Keep fingers and weld spatter away from a small pinion that drives a rack above it. The pinion is 33 mm over its teeth and stands out 30.5 mm from the face of a worm reducer, on a horizontal axis. The rack's teeth end 13.5 mm above that axis, and the side of the moving boom, to which the 15 mm wide rack is fixed, passes 32 mm from the reducer's face. That face has a 60 mm raised register round the shaft and M6 threads on a 75 mm circle, at 45 degrees to the vertical. The rack is 20 mm high, and its screw heads stand out 2.75 mm toward the reducer. The boom's underside lies 20 mm below the pinion's axis, and the rail under it begins 57 mm from the reducer's face. The pinion turns at up to 14 rpm.  Sixty are built each year.

The rack covers all but 3.5 mm of the teeth from above, so the guard covers the bottom and both sides, and closes the 17 mm gap between reducer and rack. Left open, that gap would let a finger in: the pinion's teeth lie only 17 mm down it, and ISO 13857 asks for 120 mm behind a slot this wide. So the back and the sides run up past the rack's teeth to a top flange, 37 mm above the axis and 12 mm deep. It leaves a slot of 5.4 mm to the rack's upper edge, behind which 10 mm is enough. Beside the rack the sides are 12 mm deep too, which leaves 5 mm to the rack and 2.25 mm to the rack's screw heads. At 60 a year a press tool makes no sense; I laser-cut 1.5 mm DC01, fold up four flanges and paint it.

Beside the pinion the sides are 28 mm deep. That leaves 4 mm to the moving boom and covers all but the last 2.5 mm of the pinion. They step back to 12 mm at 8 mm above the axis, 5.5 mm below the rack's teeth. The guard is 84 mm wide and reaches 42 mm below the axis. The boom ends 20 mm below the axis, so a bottom flange only 28 mm deep would leave the guard's front open under it, 20.5 mm high, and a finger would reach the pinion there. The bottom flange is therefore 47 mm deep and turns up 18 mm at its front edge, and the sides are also 47 mm deep from 24 mm below the axis down. That leaves 4 mm under the boom and 10 mm to its rail. The front edge is folded first and the bottom flange last, so that the punch has room.

Its back lies flat on the reducer, with a 62 mm round hole that clears the register by 1 mm. Two M6 screws use the upper pair of the reducer's own threads, so no extra bracket is needed. The lower pair, 26.5 mm below the axis, lies hidden from a straight key behind the turned-up edge. The screws are tightened before the boom is hung, because the rack then runs in front of them. The corners are relieved by 4 mm, so that the bends don't tear into each other.

The part in FreeCAD (millimetres):

```python
"""Pinion guard. Its origin lies on the pinion's axis, at the reducer's face; y points up, and z along the axis toward the boom."""

import math
import FreeCAD as App
import Part
from FreeCAD import Vector

X, Y, Z = Vector(1, 0, 0), Vector(0, 1, 0), Vector(0, 0, 1)
BOTH = (-1, 1)
CLEAR = {4: 4.5, 5: 5.5, 6: 6.6, 8: 9, 10: 11, 12: 14}
BOOM_GEAR_SPIGOT, BOOM_GEAR_PCD = 60, 75  # NMRV040
GUARD_T, GUARD_W, GUARD_LOW, GUARD_HIGH, GUARD_DEPTH = 1.5, 84, -42, 8, 28
GUARD_TOP, GUARD_TOP_DEPTH = 37, 12  # closes the gap beside the rack, clear of its screw heads
GUARD_LIP, GUARD_LIP_DEPTH = -24, 47  # the front edge, turned up under the boom


def circle(pcd, angles=(45, 135, 225, 315)):
    return [(pcd / 2 * math.cos(math.radians(a)), pcd / 2 * math.sin(math.radians(a))) for a in angles]


def folded(outside, inside, t, r, length):
    """A bent sheet along x, from the sharp corners (y, z) of its outer and its inner face."""
    points = [Vector(-length / 2, y, z) for y, z in [*outside, *inside[::-1]]]
    sheet = Part.Face(Part.makePolygon([*points, points[0]])).extrude(X * length)
    for side, radius in ((inside, r), (outside, r + t)):
        bends = [e for e in sheet.Edges
                 if any(math.dist((e.CenterOfMass.y, e.CenterOfMass.z), p) < 0.01 for p in side[1:-1])]
        sheet = sheet.makeFillet(radius, bends)
    return sheet


def flange(edge, out, length, height, t, r):
    """A flange that is folded up from a sheet on z = 0. edge: the middle of its outer face; out: the way that this faces."""
    root = -(r + t + 1)
    sheet = folded([(root, 0), (0, 0), (0, height)], [(root, t), (-t, t), (-t, height)], t, r, length)
    sheet.Placement = App.Placement(edge, App.Rotation(Y, out))
    return sheet


GUARD_SCREWS = circle(BOOM_GEAR_PCD, (45, 135))  # the lip hides the lower pair
GUARD_HOLE = BOOM_GEAR_SPIGOT + 2
GUARD_RELIEF = 2 * GUARD_T + 1

low, high, wide = GUARD_LOW + GUARD_RELIEF, GUARD_TOP - GUARD_RELIEF, GUARD_W - 2 * GUARD_RELIEF
floor, front = GUARD_LOW + GUARD_T, GUARD_LIP_DEPTH - GUARD_T  # inner faces of the bottom flange and its lip
# The upper steps of each side: from, to, depth
steps = [(GUARD_LIP, GUARD_HIGH, GUARD_DEPTH), (GUARD_HIGH, high, GUARD_TOP_DEPTH)]

plate = Part.makeBox(wide, high - low, GUARD_T, Vector(-wide / 2, low, 0))
bottom = folded([(low, 0), (GUARD_LOW, 0), (GUARD_LOW, GUARD_LIP_DEPTH), (GUARD_LIP, GUARD_LIP_DEPTH)],
                [(low, GUARD_T), (floor, GUARD_T), (floor, front), (GUARD_LIP, front)], GUARD_T, GUARD_T, wide)
top = flange(Vector(0, GUARD_TOP, 0), Y, wide, GUARD_TOP_DEPTH, GUARD_T, GUARD_T)
sides = []
for s in BOTH:
    side = flange(Vector(s * GUARD_W / 2, (low + high) / 2, 0), X * s, high - low, GUARD_LIP_DEPTH, GUARD_T, GUARD_T)
    for start, end, depth in steps:
        side = side.cut(Part.makeBox(GUARD_W + 2, end - start, GUARD_LIP_DEPTH - depth + 1,
                                     Vector(-GUARD_W / 2 - 1, start, depth)))
    sides.append(side)
part = plate.multiFuse([bottom, top, *sides]).removeSplitter()

part = part.cut(Part.makeCylinder(GUARD_HOLE / 2, GUARD_T))
for x, y in GUARD_SCREWS:
    part = part.cut(Part.makeCylinder(CLEAR[6] / 2, GUARD_T, Vector(x, y, 0)))

result = part
Part.show(result)
```
